Inside a tilting camera drum, a small gearmotor walks round a fixed gear. You're designing the plate that carries the motor and an angle sensor.

The datum is the tilt axis. The fixed gear has 80 teeth and the motor's pinion 20, both module 0.5; the motor sits straight to the rear. Its face has a 7 mm pilot and two M2 threads 6.5 mm above and below its shaft. Three posts with M3 threads stand on a 25 mm radius, at 60, 180 and 300 degrees from the rear. The sensor board, 20 x 33 mm, lies flat on the plate's inner side with M2 screws 13 mm above and below the axis. Its chip, in the middle, must face a 6 mm magnet on the gear's side.

The drum leaves a radius of 35.7 mm, with a flat roof 32 mm above the axis. Peak torque on the fixed gear is 1.5 N m. It's dry in there. 100 a year.

Everything here lies in one plane, so a flat 3 mm sheet of 6061-T6 does the job: laser-cut, then drilled, reamed and tapped in a jig. At the peak the teeth push with only 1.5 / 0.02 = 75 N, and 3 mm gives an M2 thread over seven turns.

The gears' nominal centre distance is 25.0 mm. I put the motor's reamed 7 mm pilot hole at 25.1. The post holes are 3.2 mm for M3 screws, so the plate can shift by 0.1 mm, and the mesh still won't bind at the worst.

The outline is a disc of 30 mm radius, 2 mm under the roof, which takes in all three posts. A lobe of 9.5 mm radius carries the motor and reaches 34.6 mm, inside the drum's 35.7. An 18 mm hole in the middle gives the chip room and a free view of the magnet.

The part in build123d (millimetres):

```python
"""Motor plate. Z is the tilt axis, X points to the rear and Y up; the inner side is at z = 0, and the gear lies beyond the top."""

import math
from dataclasses import dataclass
from build123d import *

SIDES = (1, -1)  # above, below
X = Vector(1, 0, 0)
Z = Vector(0, 0, 1)
PITCH = {2: 0.4, 2.5: 0.45, 3: 0.5, 4: 0.7, 5: 0.8}  # ISO metric coarse
CLEARANCE = {2: 2.4, 2.5: 2.9, 3: 3.4, 4: 4.5}  # ISO 273 medium
CAP_HEAD = {2: (3.8, 1.5), 2.5: (4.5, 2), 3: (5.5, 2.5), 4: (7, 3)}  # ISO 4762: head, key
TILT_MODULE = 0.5
TILT_GEAR = 80
TILT_PINION = 20
TILT_MESH_ROOM = 0.1  # added to the centre distance, for the motor plate's play on its posts
TILT_CENTRES = TILT_MODULE * (TILT_GEAR + TILT_PINION) / 2 + TILT_MESH_ROOM
POST_R = 25
POST_ANGLES = (60, 180, 300)
POST_HOLE = 3.2  # ISO 273 fine
MOTOR_PLATE_T, MOTOR_PLATE_R, MOTOR_PLATE_BORE = 3, 30, 18
TILT_MOTOR_PILOT = 7
TILT_MOTOR_SCREW = 6.5
ENCODER_SCREW = 13


def at(point, way=Z, across=None):
    """A place whose Z points along way."""
    return Plane(origin=point, z_dir=way, x_dir=across).location


def polar(r, angle):
    return r * math.cos(math.radians(angle)), r * math.sin(math.radians(angle))


def chamfered(profile):
    """A turned profile's corners (r, z) or (r, z, chamfer) as plain points."""
    points = []
    for k, c in enumerate(profile):
        near = [profile[k - 1], profile[(k + 1) % len(profile)]] if len(c) > 2 else []
        points += [tuple(round(c[i] + (n[i] - c[i]) * c[2] / math.dist(n[:2], c[:2]), 4) for i in (0, 1)) for n in near] or [c]
    return points


def section(profile):
    """The half section that revolves about Z."""
    return Face(Wire.make_polygon([(r, 0, z) for r, z in chamfered(profile)]))


@dataclass(frozen=True)
class Drilling:
    """A hole that runs down Z from its mouth."""

    d: float
    depth: float
    through: bool = False
    pitch: float = 0  # tapped to depth
    fit: bool = False  # reamed or bored
    flat: bool = False  # flat floor
    sink: float = 0  # diameter of a cone at the mouth
    angle: float = 90  # that cone's
    counter: tuple = ()  # counterbore: diameter, depth
    slot: float = 0  # milled so much longer than wide, along X
    band: str = "H7"  # of a bored fit

    @property
    def core(self):
        return round(self.d - (0.2 if self.fit and not self.flat else self.pitch), 2)

    @property
    def drilled(self):
        return self.depth if self.through or self.flat else round(self.depth + 1.8 * self.pitch + 0.7 * self.fit, 1)

    def profile(self):
        r, core = self.d / 2, self.core / 2
        if self.counter:
            mouth = [(self.counter[0] / 2, 0), (self.counter[0] / 2, -self.counter[1]), (r, -self.counter[1])]
        else:
            mouth = [(self.sink / 2, 0), (r, (r - self.sink / 2) / math.tan(math.radians(self.angle / 2)))] if self.sink else [(r, 0)]
        pilot = [(core, -self.depth), (core, -self.drilled)] if self.drilled > self.depth else []
        point = 0 if self.through or self.flat else core / math.tan(math.radians(70))
        return [(0, 0), *mouth, (r, -self.depth), *pilot, (0, -self.drilled - point)]


def tapped(d, depth, through=False, pitch=0):
    return Drilling(d, depth, through, pitch or PITCH[d])


def clear(d, depth, counter=0):
    return Drilling(CLEARANCE[d], depth, True, counter=(CAP_HEAD[d][0] + 0.5, counter) if counter else ())


HOLE_TABLE = []  # every drilled hole, with its place


def slot_room(hole):
    """What a slot and its lead-in take away."""
    with BuildPart() as room:
        for width, depth, taper in ((hole.d, hole.depth, 0), (hole.sink, (hole.sink - hole.d) / 2, 45)):
            with BuildSketch(Plane(origin=(0, 0, 0), x_dir=X, z_dir=-Z)):
                SlotCenterToCenter(hole.slot, width)
            extrude(amount=depth, taper=taper)
    return room.part


def drill(hole, places):
    """Cuts the hole at each place in the piece that is being built."""
    HOLE_TABLE.extend((hole, place) for place in places)
    room = slot_room(hole) if hole.slot else Solid.revolve(section(hole.profile()), 360, Axis.Z)
    with Locations(*places):
        add(room, mode=Mode.SUBTRACT)


POSTS = [polar(POST_R, a) for a in POST_ANGLES]

on_top = lambda points: [at((x, y, MOTOR_PLATE_T)) for x, y in points]
with BuildPart() as plate:
    with BuildSketch() as face:
        Circle(MOTOR_PLATE_R)
        with Locations((TILT_CENTRES, 0)):
            Circle(9.5)
        fillet([v for v in face.vertices() if abs(v.Y) > 1], 3)
        Circle(MOTOR_PLATE_BORE / 2, mode=Mode.SUBTRACT)
    extrude(amount=MOTOR_PLATE_T)
    drill(Drilling(TILT_MOTOR_PILOT, MOTOR_PLATE_T, True, fit=True), on_top([(TILT_CENTRES, 0)]))
    drill(clear(2, MOTOR_PLATE_T), on_top([(TILT_CENTRES, t * TILT_MOTOR_SCREW) for t in SIDES]))
    drill(Drilling(POST_HOLE, MOTOR_PLATE_T, True), on_top(POSTS))
    drill(tapped(2, MOTOR_PLATE_T, True), on_top([(0, t * ENCODER_SCREW) for t in SIDES]))

result = plate.part
```
